A robot's wheel arm turns on a pin, and this block holds the pin to the base plate. It sets the wheel's alignment, so it must go back to the same place after a repair.

With the pin's axis as datum, x forward and z up:
- Pin: journal 9.97 mm in diameter and 30 mm long between a collar and an end washer.
- Bushes: two plastic ones, 10 × 12 × 7 mm overall, each with a 1 mm flange of 18 mm diameter, one from each end.
- Base plate: 3 mm thick, top at z -13. Along the middle of the pin's length it has 4.1 mm holes at x 9.5 and x -21. At x -13 it has two 5.5 mm holes, 7.5 mm to each side of that middle.

The tyre runs 43 mm outboard of the journal's middle, with its axle 105 mm behind the pin, and pushes with up to 110 N along x and 60 N sideways. The arm swings under 3 degrees each way. 3,000 a year.

Alignment rules here, so I want one solid piece with the bore and the foot's holes cut true to each other. It is milled from 6061-T6 plate and tumbled.

The length follows from the pin: 30 mm less two 1 mm flanges and 0.4 mm of end play gives 27.6 mm. The bore is 12 H7 right through, with 0.5 mm lead-ins for the bushes.

The tyre's pushes twist the pin with 110 × 43 + 60 × 105 = 11 N m. With the bushes about 21.6 mm apart that is 511 N on each, plus half the 110 N: 566 N. Over 10 × 6 mm the plastic sees 9.4 MPa, which is modest for so small a swing.

The foot is 41 mm long, 15 ahead of the axis and 26 behind. Two 4 mm dowels, 30.5 mm apart, stand 3 mm out of it and fix the direction; two M5 screws from below only clamp. Their threads are 11 mm deep and lie beside the bore, not under it.

The model, in build123d:

```python
"""Pivot block."""

import math
from functools import cache
from build123d import *

SKIRT = 14
PLATE = 3
BASE_LOW = SKIRT
BASE_TOP = BASE_LOW + PLATE
PIVOT_Z = 30
PIVOT_AHEAD, PIVOT_BEHIND, PIVOT_ABOVE, PIVOT_L = 15, 26, 12, 27.6  # the block, from its bore
PIVOT_SCREWS, PIVOT_DOWELS = ((13, 7.5), (13, -7.5)), (-9.5, 21)  # behind the bore, and along it
DOWEL_L = 10
DOWEL_SEAT_D = 3.98
BUSH_D = 12


def level(z):
    return Plane.XY.offset(z)


def outline(plane, corners, inset=0.0):
    """A polygon of corners (u, v) or (u, v, radius), anticlockwise, moved in by inset."""
    spots = [Vector(*c[:2]) for c in corners]
    moved = []
    for k, corner in enumerate(corners):
        a, b = (spots[k] - spots[k - 1]).normalized(), (spots[(k + 1) % len(spots)] - spots[k]).normalized()
        inward = Vector(-a.Y - b.Y, a.X + b.X) / (1 + a.dot(b))
        radius = corner[2] - inset * math.copysign(1, a.cross(b).Z) if len(corner) > 2 and corner[2] else 0
        moved.append((spots[k] + inward * inset, radius))
    with BuildSketch(plane) as sketch:
        Polygon(*[spot for spot, _ in moved], align=None)
        for spot, radius in moved:
            if radius > 0:
                fillet(sketch.vertices().sort_by_distance(spot)[0], radius)
    return sketch.sketch


def discs(plane, points, d):
    with BuildSketch(plane) as sketch:
        with Locations(*points):
            Circle(d / 2)
    return sketch.sketch


def drill(plane, points, d, depth):
    """Holes from a sketch plane, along its normal."""
    extrude(discs(plane, points, d), depth, mode=Mode.SUBTRACT)


def disc(d, z0, z1, mode=Mode.ADD):
    extrude(discs(level(z0), [(0, 0)], d), z1 - z0, mode=mode)


def tapped(plane, points, d, core, thread, deep):
    """Blind tapped holes: the thread at its major diameter, the core hole beyond it."""
    drill(plane, points, d, thread)
    drill(plane, points, core, deep)


PIVOT_FOOT, DOWEL_IN = BASE_TOP - PIVOT_Z, DOWEL_L - PLATE
PIVOT_OUTLINE = [(-PIVOT_AHEAD, PIVOT_FOOT), (PIVOT_BEHIND, PIVOT_FOOT), (PIVOT_BEHIND, PIVOT_ABOVE, 8), (-PIVOT_AHEAD, PIVOT_ABOVE, 8)]
BORE_LEAD = 0.5


def lead_in(part, d):
    chamfer([e for e in part.edges().filter_by(GeomType.CIRCLE) if abs(e.radius - d / 2) < 0.001], BORE_LEAD)


@cache
def make_pivot_block():
    """The bore lies along z, the foot toward -y, and x points to the robot's rear."""
    with BuildPart() as block:
        extrude(outline(Plane.XY, PIVOT_OUTLINE), PIVOT_L / 2, both=True)
        disc(BUSH_D, -PIVOT_L, PIVOT_L, Mode.SUBTRACT)  # H7
        lead_in(block, BUSH_D)
        foot = Plane((0, PIVOT_FOOT, 0), x_dir=(1, 0, 0), z_dir=(0, 1, 0))
        tapped(foot, PIVOT_SCREWS, 5, 4.2, 11, 14)
        tapped(foot, [(x, 0) for x in PIVOT_DOWELS], DOWEL_SEAT_D, 3.8, DOWEL_IN + 0.5, DOWEL_IN + 1.5)  # no thread here: plain seats for pressed dowels
    return block.part


result = make_pivot_block()
```
